This shaft carries the drive from a belt pulley through a hollow strain wave reducer to the input hub at its far end. It runs at up to 5,600 rpm, with 3.8 N m at peak, and the belt may pull sideways with 400 N.

Count from the hub's end face, positive toward the pulley. The hub is 42 mm across and has a 29 mm bore, 55.5 mm long, and six M3 threads on a 35.5 mm circle. Behind its face 6.5 mm is free, 44 mm across, screw heads included. A fixed flange with a 24 mm hole follows. It holds a 15 × 28 × 7 mm ball bearing from 63.5 to 70.5 mm. The pulley has a 14 mm bore and sits from 74 to 96 mm, with the belt's middle at 81 and two M4 set screws at 92, square to each other. One per robot, 1,000 robots a year.

The shaft goes in from the hub's end, and bearing and pulley slide on from the other, so it steps down toward the pulley: 17 mm through the reducer, 15 mm at the bearing, 14 mm under the pulley. It is turned from heat-treated 42CrMo4 between chuck and centre, as it is 100 mm long and slim.

A flange 42 mm across and 4 mm thick takes six M3 button screws. With their 1.65 mm heads it needs 5.65 of the 6.5 mm. A short 28.96 mm pilot centres the shaft in the hub's bore.

The belt acts 14 mm beyond the bearing's middle. That gives 400 × 0.014 = 5.6 N m, or 17 MPa in the 15 mm section. Stress is low; the bearing's and pulley's bores set the diameters. The bearing's seat has 0.01 mm of interference, because the inner ring turns against its load. A flat 0.5 mm deep on the last 10 mm gives one set screw a firm seat.

The part in build123d (millimetres):

```python
"""J2 input shaft."""

import math
from collections import namedtuple
from build123d import *

def polar(centre, radius, angle):
    return centre[0] + radius * math.cos(math.radians(angle)), centre[1] + radius * math.sin(math.radians(angle))


def across(centre, radius, angle):
    """The two ends of a diameter."""
    return *polar(centre, -radius, angle), *polar(centre, radius, angle)


SHOULDER_OFFSET = 20
SHOULDER_HEIGHT = 342
J2 = (-SHOULDER_OFFSET, SHOULDER_HEIGHT)
RIM = 4.5
COVER_WALL = 2.5
PLAY = 0.04
ON_SHAFT = {8: 0.008, 15: 0.01}
CLEAR = {2: 2.4, 2.5: 2.9, 3: 3.4, 4: 4.5, 5: 5.5, 10: 12}
ROUND = 0.552  # the fullness of a circle
CHEEK_R = 64
SKIRT_R = 91.5
SHOULDER_ROWS = [(-SKIRT_R, 176, SKIRT_R, 176, SKIRT_R, ROUND, ROUND, 0), (-91, 188, SKIRT_R, 188, 93, 0.56, ROUND, 0), (-84, 198, 91, 198, 95, 0.63, 0.57, 0), (-70, 208, 90, 208, 97.5, 0.79, 0.61, 3.5),
                 (-58.5, 222, 88, 222, 100, 0.93, 0.69, 7), (-52.5, 237, 80, 238, 102, 1, 0.93, 5.5), (-52, 252, 76, 256, 104, 1.03, 1.03, 3), (-57, 272, 70, 279, 105.5, 1.03, 1.03, 0.5),
                 (-66, 293, 61, 304, 106, 1.03, 1.03, 0), (-75, 309, 50, 333, 106, 1.03, 1.03, 0), (*across(J2, CHEEK_R, 17), 106, 1.03, 1.03, 0)]  # last: how far the cover's front chamfer sweeps back, to a crease
Fork = namedtuple("Fork", "rows ends inner seat seam rim wall screw scallop screws notched", defaults=[()])  # notched: the screws whose scallops are open to the side, down to the seat
SHOULDER = Fork(SHOULDER_ROWS, (-1,), 48, 56, 70, RIM, COVER_WALL, 4, 9, [(-32, 395), (40, 335), (60, 281), (60, 205), (-52, 205), (-55, 290)], (1, 2, 5))
Reducer = namedtuple("Reducer", "od flange pcd count screw body depth face length bore shaft output out_pcd out_count out_screw hub hub_pcd grams")
SIZE_25 = Reducer(115, 9, 102, 12, 4, 90, 27.5, 21, 55.5, 29, 35, 76, 57, 12, 4, 42, 35.5, (1428, 420, 200))  # hollow strain wave units
Motor = namedtuple("Motor", "watts frame corner pilot pcd screw shaft reach stator brake encoder cap grams")  # builds for robots, with tapped flanges
MOTOR_400 = Motor(400, 60, 10, 50, 70, 4, 14, 30, 62, 32, 20, 48, (760, 300, 270, 70))
FLAT = 0.5
Bearing = namedtuple("Bearing", "bore od width flange", defaults=[(0, 0)])
PULLEY_BEARING = Bearing(15, 28, 7)
Belt = namedtuple("Belt", "pitch width teeth driven driver angle")
BELT_2 = Belt(5, 9, 70, 24, 24, -63)
Tooth = namedtuple("Tooth", "land back groove depth tip face flange hub screw")  # tip: the radius from a pulley's rim into its grooves
HTD = {5: Tooth(0.57, 1.2, 3.1, 2.2, 0.45, 11, 1.5, (26, 8), 4), 3: Tooth(0.38, 0.8, 1.9, 1.3, 0.3, 7, 1, (17, 7), 3)}
DRIVE_FLANGE_T = 6
INPUT_D, INPUT_FLANGE, PULLEY_GAP, FORK_GAP = 17, 4, 9.5, 2  # input shaft; from the fork's seat to the pulley; from its inner face to the reducer
DRIVE_REACH = SHOULDER.seat - SHOULDER.inner + FORK_GAP


def level(z, at=(0, 0), facing=1):
    return Location(Plane((*at, z), x_dir=(1, 0, 0), z_dir=(0, 0, facing)))


def ring(frame, pcd, count, start=0):
    return [frame * Pos(*polar((0, 0), pcd / 2, start + 360 * k / count)) for k in range(count)]


def block(x=(-500, 500), y=(-500, 500), z=(-100, 900)):
    (x0, x1), (y0, y1), (z0, z1) = sorted(x), sorted(y), sorted(z)
    return Solid.make_box(x1 - x0, y1 - y0, z1 - z0, Plane((x0, y0, z0)))


def rod(frame, d, a, b):
    """A round from a to b along the frame's z."""
    return Solid.make_cylinder(d / 2, abs(b - a)).moved(frame * Pos(0, 0, min(a, b)))


def spun(points):
    """A round from its half section (diameter, z)."""
    return Solid.revolve(Face(Wire.make_polygon([(d / 2, 0, z) for d, z in points])), 360, Axis.Z)


def cut(*tools):
    add([solid for tool in tools for solid in (tool if isinstance(tool, list) else [tool])], mode=Mode.SUBTRACT)


def drilled(places, d, depth, above=0.6):
    return [rod(place, d, -depth, above) for place in places]


def stepped(*steps):
    """A profile from steps (diameter, from, to)."""
    return [point for d, a, b in steps for point in ((d, a), (d, b))]


def broken(profile, way, size=0.3):
    """The same with its outside (way 1) or bore (way -1) edges chamfered, as lead-ins."""
    out, last = [], len(profile) - 1
    for k, (d, z) in enumerate(profile):
        mate, along = (profile[k - 1], 1) if k % 2 == 0 else (profile[min(k + 1, last)], -1)
        edge = min(size, abs(mate[0] - d) / 5 if 0 < k < last else size, abs(profile[k + along][1] - z) / 3)
        if k in (0, last) or way * (d - mate[0]) > 0:
            out += [(d - 2 * way * edge, z), (d, z + along * edge)][::along]
        else:
            out.append((d, z))
    return out


Turned = namedtuple("Turned", "outside bore")


def profile(outside, bore=(), lead=0.3, mouth=0.3):
    return Turned(broken(stepped(*outside), 1, lead), broken(stepped(*bore), -1, mouth) if bore else [])


def turned(shape):
    ends = [(0, shape.outside[-1][1]), (0, shape.outside[0][1])]
    return spun([*shape.outside, *(shape.bore[::-1] or ends)])


def pulley_length(belt, hub=True):
    tooth = HTD[belt.pitch]
    return tooth.face + 2 * tooth.flange + tooth.hub[1] * hub


def input_shaft_profile(unit):
    seat = unit.length - 1 + DRIVE_REACH
    bearing, pulley = seat + DRIVE_FLANGE_T - PULLEY_BEARING.width, seat + PULLEY_GAP
    return profile([(unit.hub, -INPUT_FLANGE, 0), (unit.bore - PLAY, 0, 3), (INPUT_D, 3, bearing), (PULLEY_BEARING.bore + ON_SHAFT[PULLEY_BEARING.bore], bearing, pulley), (MOTOR_400.shaft - PLAY / 2, pulley, pulley + pulley_length(BELT_2))])


INPUT_FLAT = 10
unit = SIZE_25

tip = input_shaft_profile(unit).outside[-1][1]
with BuildPart() as shaft:
    add(turned(input_shaft_profile(unit)))
    cut(drilled(ring(level(-INPUT_FLANGE, facing=-1), unit.hub_pcd, 6), CLEAR[3], INPUT_FLANGE + 0.5), block((MOTOR_400.shaft / 2 - FLAT, 20), (-9, 9), (tip - INPUT_FLAT, tip + 1)))

result = shaft.part
```
